Two upright side members, inner faces 34 mm apart, form an animated head's frame. Positions are (back, up) in mm from the neck joint.

Both sides:
- Head fork: ledge at height 24; M3 at (±12, 27.5).
- Spacers, M4: (−22, 37), (−33, 138), (44, 142), (68, 60).
- Eye carrier, M3: (−43, 37), (−34, 37).
- Neck rod passes at 17 to 27, below 35.
- Moving eye servo: back to −26.6, heights 58 to 102.

Left:
- Neck servo inside, 20 mm horn at (0, 72).
- Eye servo, 22.8 × 12.2, centre (−29.2, 119.6).
- Board, M3: (29, 96), (61, 96). Clip, M4: (60.5, 50).
- Board's four 3 mm servo leads pass inward at 24 to 50, height 129.

Right:
- Neck servo, horn (44, 72).
- Lid servo, 22.8 × 12.2, centre (−5.7, 92.6).
- Jaw servo, 40.4 × 20, centre (33.1, 122), M3 on 49.5 × 10.

Neck servos' M2.5 screws: ±11 beside, 12 and 32 below each horn. Eye and lid servos: M2, 27.8 apart. Rod force 160 N. 48 a year.

All the interfaces are holes and windows in one plane, so this is a laser-cut plate. In 6061-T6, 2 mm is thick enough to tap: M2 gets five turns, so the micro servos need no nuts in a crowded head.

The two sides carry different servos, but none of their openings clash. Each plate therefore has every window, and one part serves left and right. That halves the drawings and the spares, at the price of a few unused holes. On the left, the empty jaw window lets the board's leads in.

The windows are 0.5 mm larger than the servo bodies, which drop in from outside and hang by their ears. The neck servos bear on the inner face, and their horns pass through 22 mm openings.

The outline follows what moves. In front it steps back to −25 mm, leaving 1.6 mm behind the eye servo. Below, a notch lets the neck rod's socket in as the head leans. The straight foot rests on the fork's ledge, which takes the head's weight off the screws.

The part in build123d (millimetres):

```python
"""Head plate. Both sides are alike, so each has every window."""

import math
from collections import namedtuple
from build123d import *

NECK_Z = 1500  # nod and tilt cross here, on the turn axis
SHOULDER_Z = 1338
FOREARM = 150
EYE_X, EYE_Y, EYE_Z, EYE_R = 31, -62, 72, 12  # from the neck's cross
JAW_Y, JAW_Z = -22, 37
Servo = namedtuple("Servo", "wide long deep axis horn high circle horn_m case_m holes pilot sunk")
LARGE = Servo(40, 66, 44, 20, 31, 6, 24, 3, 3, [(s * 15.5, y) for s in (-1, 1) for y in (-23, -41)], 10, 3)
MEDIUM = Servo(34, 58, 40, 14, 26, 6, 20, 3, 3, [(s * 13, y) for s in (-1, 1) for y in (-24, -40)], 8, 5.5)
SMALL = Servo(28.5, 46.5, 34, 11.25, 20, 4, 15, 2, 2.5, [(s * 11, y) for s in (-1, 1) for y in (-12, -32)], 8, 0)
MINI = Servo(20, 34, 26, 10, 19, 4, 15, 2, 2, [(s * 7, y) for s in (-1, 1) for y in (-15, -21)], 6, 0)
Hobby = namedtuple("Hobby", "long wide up down ears axis face reach holes hole pins spline collar screw")
MICRO = Hobby(22.8, 12.2, 6.8, 15.9, 32.3, 6.1, 13.8, 21, [(-19.2, 0), (8.6, 0)], 2.1, (14, 18), 4.8, 11.6, (2.5, 6))
STANDARD = Hobby(40.4, 20, 10, 26.7, 54.5, 10.1, 15.4, 19, [(x, y) for x in (-34.85, 14.65) for y in (-5, 5)], 3.4, (15,), 5.9, 13, (3, 7.5))
BASE = (450, 400, 10)
LEG_X, LEG_Y, LEG, TUBE_WALL, LOOM_HOLE_Z = 70, 15, 30, 2, 70
FLANGE_HOLES = 60
HIP_T = 8
SPINE = 40
SPINE_Y = 56
DECK_Z = 1388
BEAM_T = 5
BEAM_X = 126
TRAY_T = 4
TRAY_ARMS = (1060, 1255)
POST_X = 80
BOSS_X = 102
TRAY_Y = SPINE_Y - SPINE / 2 - TRAY_T
BOARD_HOLES = (108, 78)
BOARD_Z = 1188
CONVERTER_X = 36
CONVERTER_Z = 1088
CONVERTER_EARS = 56
SOCKET_AT = (140, 100, 40)
SOCKET_FOOT = 34
WING_Y = 120
BRACKET_T = 5
SPAR_Z = 1245
WING_SCREWS = [(16, SPAR_Z + s * 18) for s in (-1, 1)]
CLIP_REACH = 8
LOOM_D = 7
LEAD_D = 5
LOOM_CLIP, ARM_CLIP = (-5, 1060), (20, 1294)
SWING_PRESS = 0.012
RING_SLIP = 0.005
SWING_HOUSING = [(36, 0, BEAM_T), (70, BEAM_T, 10), (38, 10, 46)]
SWING_SHAFT = [(9.8, 8.5, 9.5), (12, 9.5, 16.5), (18, 16.5, 18), (15 + SWING_PRESS, 18, 25), (15 - RING_SLIP, 26, 47), (14, 47, 57), (11.8, 57, 58.5)]
SWING_SCREWS = [(x, y) for x in (-25, 25) for y in (-15, 15)]
YOKE_BACK = -42
YOKE_BASE = 12
YOKE_HIGH = 26
CHEEK = 5
CAP_SCREW_Y = 14
YOKE_IN, YOKE_MID = LARGE.deep / 2 + LARGE.high, YOKE_BACK + YOKE_BASE / 2
YOKE_IDLER = YOKE_IN + 2.5  # the idler's cheek stands off, so that the servo slides in with its horn's boss
SEAT_688 = 15.99
LEAD_IN = 0.5
LEADS_Y = 27
LEADS_SCREW_Y = LEADS_Y - LEAD_D - CLIP_REACH
FORE_IN = MEDIUM.deep / 2 + MEDIUM.high
WRIST_AT = 84
WRIST_SCREWS = (10, 27)
CROSS_SCREW_Z = 22
NECK_SLIP = 0.007  # the upper limit of g6: the shaft slides through both bearings once they are in their housing
NECK_SHAFT = [(20 - NECK_SLIP, -32, 59), (22, 59, 66), (34, 66, 80), (15, 80, 83)]
SHELL_SCREW_Z = -39
NECK_CIRCLE = 50
FORK_SCREWS = 17
TOOTH_WIDTH = 7
WHEEL = [(62, -28, -21), (32, -21, -5), (23.5, -5, 2)]
KEY_Z = -14
STOP_ANGLE = 80
STOP_PIN = (5, 20)
STOP_PIN_R = 23
CROSS, CROSS_T, FORK_IN, FORK_OUT = 26, 12, 14.1, 18.9
NECK_FORK_Z = (-32, -24, 7.5)
HEAD_FORK_Z = (-7.5, 22, 31)
HEAD_FORK_SCREWS = 12
LEAN = 20
BUFFER = (7, 5)
BUFFER_AT = 6
BUFFER_Z = ((CROSS_T + BUFFER[0]) / 2 + BUFFER_AT * math.sin(math.radians(LEAN + 3))) / math.cos(math.radians(LEAN + 3))
FORK_LEDGE, FORK_SCREW_Z, FORK_PLAY, FORK_TROUGH = 24, 27.5, 0.05, 14  # the head's plates slide down on to two ledges; the trough takes the front servo's lead
ROD_Y = 22
CRANK_Z = 72
CRANK_T = 3
ROD_ROOM = 6
ROD_ROOM_TOP = 36
PLATE_IN, PLATE_T, SPACER = SMALL.deep / 2, 2, 10
EYE_BAY = -25  # the plates' edge behind the eyes, beyond the pan servo's sweep
ROD_NOTCH = [(ROD_Y - ROD_ROOM, FORK_LEDGE), (ROD_Y - ROD_ROOM, ROD_ROOM_TOP), (ROD_Y + ROD_ROOM, ROD_ROOM_TOP), (ROD_Y + 2 * ROD_ROOM, 29)]
HEAD_PLATE = [(-20, FORK_LEDGE), *ROD_NOTCH, (62, 39), (75, 52), (75, 68), (66, 90), (66, 132), (50, 150), (-26, 150), (-41, 144), (-50, 126), (-50, 108), (EYE_BAY, 108), (EYE_BAY, 45), (-49, 45), (-49, 30)]
SPACERS, CARRIER_SCREWS = [(JAW_Y, JAW_Z), (-33, 138), (44, 142), (68, 60)], [(-43, 37), (-34, 37)]
NECK_SERVO_Y = (0, 2 * ROD_Y)
EYE_LINK = 55
TILT_LEAN = 30
LID_LEAN = 68
LID_HUB, CRADLE_EAR, POST, EYE_BOSS = 10, (10.3, 13.3), (13.6, 18.4), 9  # from the middle; the length of an eye's bearing
TILT_PIN, EYE_PIN, PIN_PRESS, PIN_PLAY = (3, 36), (2, 20), 0.03, 0.07  # every hole for these dowels is reamed after sintering
JAW_LEVER = 30
JAW_LINK = 85
HEAD_BOARD_AT = (45, 105)
HEAD_BOARD_HOLES = [(-16, -9), (16, -9)]
HEAD_CLIP = (50, 50)
X, Y, Z = Vector(1, 0, 0), Vector(0, 1, 0), Vector(0, 0, 1)
UP = (Align.CENTER, Align.CENTER, Align.MIN)
CUT = Mode.SUBTRACT
BOTH = (-1, 1)


def sin(degrees):
    return math.sin(math.radians(degrees))


def cos(degrees):
    return math.cos(math.radians(degrees))


def peg(at, along, d, length, mode=Mode.ADD):
    with Locations(Plane(origin=at, z_dir=along)):
        Cylinder(d / 2, length, align=UP, mode=mode)


def grid(wide, high, x=0, y=0):
    return [(x + i * wide / 2, y + j * high / 2) for i in BOTH for j in BOTH]


def ring_of(circle, count=4, start=45):
    return [(circle / 2 * cos(start + 360 * k / count), circle / 2 * sin(start + 360 * k / count)) for k in range(count)]


PITCH = {2: 0.4, 2.5: 0.45, 3: 0.5, 4: 0.7, 5: 0.8, 6: 1, 8: 1.25}
Hole = namedtuple("Hole", "at along d depth kind", defaults=["drill"])


def drilled(holes):
    for at, along, d, depth, kind in holes:
        peg(at, along, d, depth, CUT)
        with Locations(Plane(origin=at, z_dir=along)):
            if kind == "blind":
                core, floor = d - PITCH[d], depth + 2 * PITCH[d]
                Cylinder(core / 2, floor, align=UP, mode=CUT)
                with Locations((0, 0, floor)):
                    Cone(core / 2, 0, 0.3 * core, align=UP, mode=CUT)
            if kind == "sunk":
                Cone(3.4, d / 2, 3.4 - d / 2, align=UP, mode=CUT)
            if kind == "seat":
                Cone(d / 2 + LEAD_IN, d / 2, LEAD_IN, align=UP, mode=CUT)


def rounded(points, radius):
    Polygon(*(points if sum(a[0] * b[1] - a[1] * b[0] for a, b in zip(points, points[1:] + points[:1])) > 0 else points[::-1]), align=None)
    fillet(vertices(), radius)


def pierced(spots, d):
    with Locations(*spots):
        Circle(d / 2, mode=CUT)


LEG_BOLTS = [spot for s in BOTH for spot in grid(FLANGE_HOLES, FLANGE_HOLES, s * LEG_X, LEG_Y)]
SOCKET_SCREWS = [(SOCKET_AT[0] - SOCKET_FOOT + 10, SOCKET_AT[1] + s * 14) for s in BOTH]
CONVERTER_SCREWS = [(s * CONVERTER_X, CONVERTER_Z + t * CONVERTER_EARS / 2) for s in BOTH for t in BOTH]
EYES = Vector(0, EYE_Y, EYE_Z)
TILT_SERVO = EYES + Vector(0, sin(TILT_LEAN), cos(TILT_LEAN)) * EYE_LINK
LID_SERVO = EYES + Vector(0, sin(LID_LEAN), cos(LID_LEAN)) * EYE_LINK
JAW_SERVO = Vector(0, JAW_Y + JAW_LEVER + STANDARD.pins[0], JAW_Z + JAW_LINK)
PLATE_SERVOS = [(MICRO, TILT_SERVO), (MICRO, LID_SERVO), (STANDARD, JAW_SERVO)]
NECK_STOPS = [(s * NECK_CIRCLE / 2 * sin(STOP_ANGLE), -NECK_CIRCLE / 2 * cos(STOP_ANGLE)) for s in BOTH]
BUFFERS = {"nod": [(Vector(s * FORK_OUT, t * BUFFER_AT, -BUFFER_Z), -s * X) for s in BOTH for t in BOTH], "tilt": [(Vector(s * BUFFER_AT, -FORK_OUT, BUFFER_Z), Y) for s in BOTH]}
POSTS, BOSSES = ([(s * x, z) for s in BOTH for z in TRAY_ARMS] for x in (POST_X, BOSS_X))
HOLES = {
    "base plate": [Hole((x, y, BASE[2]), -Z, 8, BASE[2], "tap") for x, y in LEG_BOLTS] + [Hole((x, y, BASE[2]), -Z, 4, BASE[2], "tap") for x, y in SOCKET_SCREWS],
    "leg tube": [Hole((0, LEG / 2, LOOM_HOLE_Z), -Y, 16, TUBE_WALL + 1)],
    "hip plate": [Hole((x, y, HIP_T), -Z, 8, HIP_T, "tap") for x, y in LEG_BOLTS],
    "shoulder beam": [Hole((x, y, DECK_Z), -Z, m, BEAM_T, "tap") for spots, m in ((ring_of(NECK_CIRCLE), 4), (NECK_STOPS, 5)) for x, y in spots]
    + [Hole((s * (BEAM_X + BEAM_T), ARM_CLIP[0], ARM_CLIP[1] - LEAD_D - CLIP_REACH), -s * X, 4, BEAM_T, "tap") for s in BOTH]
    + [Hole((s * (BEAM_X + BEAM_T), y, SHOULDER_Z + z), -s * X, *kind) for s in BOTH for spots, kind in ((SWING_SCREWS, (5, BEAM_T, "tap")), (LARGE.holes, (3.4, BEAM_T, "sunk"))) for y, z in spots],
    "tray": [Hole((x, TRAY_Y, z), Y, 3, TRAY_T, "tap") for x, z in grid(*BOARD_HOLES, 0, BOARD_Z)]
    + [Hole((x, TRAY_Y, z), Y, 4, TRAY_T, "tap") for x, z in CONVERTER_SCREWS + POSTS + BOSSES + [(LOOM_CLIP[0] + LOOM_D / 2 + CLIP_REACH, LOOM_CLIP[1])]],
    "wing bracket": [Hole((s * x, WING_Y, z), Y, 4, BRACKET_T, "tap") for s in BOTH for x, z in WING_SCREWS],
    "swing housing": [Hole((x, y, SWING_HOUSING[1][2]), -Z, 5.5, 6) for x, y in SWING_SCREWS],
    "swing hub": [Hole((x, y, LARGE.high), Z, 3.4, 5) for x, y in ring_of(LARGE.circle)],
    "swing shaft": [Hole((0, 0, SWING_SHAFT[-1][2]), -Z, 6, 16, "blind")],
    "yoke": [Hole((0, YOKE_IDLER + CHEEK, 0), -Y, SEAT_688, CHEEK, "seat"), Hole((0, -YOKE_IN, 0), -Y, LARGE.pilot, CHEEK, "ream"),
             *(Hole((x, -YOKE_IN - CHEEK, z), Y, 3.4, CHEEK) for x, z in ring_of(LARGE.circle)), *(Hole((YOKE_MID, s * CAP_SCREW_Y, YOKE_HIGH / 2), -Z, 3, 7, "blind") for s in BOTH),
             *(Hole((YOKE_MID, s * LEADS_SCREW_Y, -YOKE_HIGH / 2), Z, 4, 9, "blind") for s in BOTH)],
    "idler plate": [Hole((0, 0, CHEEK), -Z, SEAT_688, CHEEK, "seat")],
    "horn plate": [Hole((x, y, CHEEK), -Z, 3.4, CHEEK) for x, y in ring_of(MEDIUM.circle)] + [Hole((0, 0, CHEEK), -Z, MEDIUM.pilot, CHEEK, "ream")],
    "wrist housing": [Hole((s * FORE_IN, 0, z), -s * X, 4, 9, "blind") for s in BOTH for z in WRIST_SCREWS] + [Hole((x, y, 0), Z, 2.4, 4) for x, y in MINI.holes],
    "wrist hub": [Hole((x, y, MINI.high), Z, 2.4, 3) for x, y in ring_of(MINI.circle)],
    "wrist shaft": [Hole((0, -4, FOREARM - WRIST_AT - CROSS_SCREW_Z), Y, 3, 8, "tap")],
    "neck housing": [Hole((x, y, 0), Z, d, 6) for spots, d in ((ring_of(NECK_CIRCLE), 4.5), (NECK_STOPS, 5.5)) for x, y in spots],
    "neck shaft": [Hole((x, y, NECK_SHAFT[2][2]), -Z, 3, 9, "blind") for x, y in grid(FORK_SCREWS, FORK_SCREWS)]
    + [Hole((0, s * NECK_SHAFT[2][0] / 2, NECK_Z + SHELL_SCREW_Z - DECK_Z), -s * Y, 4, 6.5, "blind") for s in BOTH],
    "neck wheel": [Hole((WHEEL[1][0] / 2, 0, KEY_Z), -X, 5, 7, "tap"), Hole((0, -STOP_PIN_R, WHEEL[0][1]), Z, STOP_PIN[0] - PIN_PRESS, TOOTH_WIDTH, "ream")],
    "neck pinion": [Hole((x, y, TOOTH_WIDTH), -Z, 2.4, TOOTH_WIDTH) for x, y in ring_of(SMALL.circle)],
    "neck fork": [Hole((x, y, NECK_FORK_Z[0]), Z, d, NECK_FORK_Z[1] - NECK_FORK_Z[0], kind) for spots, d, kind in ((grid(FORK_SCREWS, FORK_SCREWS), 3.4, "drill"), ([(0, 0)], 15.1, "ream")) for x, y in spots]
    + [Hole((FORK_OUT, 0, 0), -X, 7, 2 * FORK_OUT, "ream"), *(Hole((s * FORK_OUT, ROD_Y, 0), -s * X, 3, FORK_OUT - FORK_IN, "tap") for s in BOTH)]
    + [Hole(*spot, 4, FORK_OUT - FORK_IN, "tap") for spot in BUFFERS["nod"]],
    "neck cross": [Hole(way * (-CROSS / 2), way, 4, 9.5, "blind") for way in (X, Y, -X, -Y)],
    "head fork": [Hole((0, FORK_OUT, 0), -Y, 7, 2 * FORK_OUT, "ream"), Hole((0, 0, HEAD_FORK_Z[2]), -Z, FORK_TROUGH - 1, HEAD_FORK_Z[2] - HEAD_FORK_Z[1])]
    + [Hole((s * (PLATE_IN - FORK_PLAY), t * HEAD_FORK_SCREWS, FORK_SCREW_Z), -s * X, 3, 7, "blind") for s in BOTH for t in BOTH]
    + [Hole(*spot, 4, FORK_OUT - FORK_IN, "tap") for spot in BUFFERS["tilt"]],
    "head plate": [Hole((PLATE_T, at.Y - x, at.Z + y), -X, 2, PLATE_T, "tap") for kind, at in PLATE_SERVOS if kind is MICRO for x, y in kind.holes]
    + [Hole((PLATE_T, HEAD_CLIP[0] + LEAD_D / 2 + CLIP_REACH, HEAD_CLIP[1]), -X, 4, PLATE_T, "tap")],
    "head spacer": [Hole((s * PLATE_IN, 0, 0), -s * X, 4, 9, "blind") for s in BOTH] + [Hole((0, -SPACER / 2, 0), Y, 3, SPACER, "tap")],
    "eye carrier": [Hole(EYES + X * (s * POST[1]), -s * X, TILT_PIN[0] - PIN_PRESS, POST[1] - POST[0], "ream") for s in BOTH],
    "eye cradle": [Hole((s * CRADLE_EAR[1], 0, 0), -s * X, TILT_PIN[0] + PIN_PLAY, CRADLE_EAR[1] - CRADLE_EAR[0], "ream") for s in BOTH]
    + [Hole((s * EYE_X, 0, EYE_BOSS / 2), -Z, EYE_PIN[0] + PIN_PLAY, EYE_BOSS, "ream") for s in BOTH],
    "lid hub": [Hole((LID_HUB, 0, 0), -X, TILT_PIN[0] + PIN_PLAY, 2 * LID_HUB, "ream")],
    "eyeball": [Hole((0, 0, s * EYE_R), -s * Z, EYE_PIN[0] - PIN_PRESS, EYE_R - EYE_BOSS / 2, "ream") for s in BOTH],
    "neck crank": [Hole((ROD_Y, 0, CRANK_T), -Z, 3, CRANK_T, "tap"), Hole((0, 0, CRANK_T), -Z, SMALL.pilot, CRANK_T, "ream"), *(Hole((x, y, CRANK_T), -Z, 2.4, CRANK_T) for x, y in ring_of(SMALL.circle))],
}
FORK_PLATE_SCREWS = [(s * HEAD_FORK_SCREWS, FORK_SCREW_Z) for s in BOTH]

with BuildPart() as plate:
    with BuildSketch(Plane.YZ):
        rounded(HEAD_PLATE, 3)
        pierced(SPACERS, 4.5)
        pierced(CARRIER_SCREWS + FORK_PLATE_SCREWS + [(HEAD_BOARD_AT[0] + y, HEAD_BOARD_AT[1] + z) for y, z in HEAD_BOARD_HOLES], 3.4)
        pierced([(y, CRANK_Z) for y in NECK_SERVO_Y], SMALL.horn + 2)
        pierced([(y + u, CRANK_Z + v) for y in NECK_SERVO_Y for u, v in SMALL.holes], 2.9)
        pierced([(JAW_SERVO.Y - x, JAW_SERVO.Z + y) for x, y in STANDARD.holes], 3.4)
        for kind, at in PLATE_SERVOS:
            with Locations((at.Y + kind.long / 2 - kind.axis, at.Z)):
                Rectangle(kind.long + 0.5, kind.wide + 0.5, mode=CUT)
    extrude(amount=PLATE_T)
    drilled(HOLES["head plate"])

result = plate.part
```
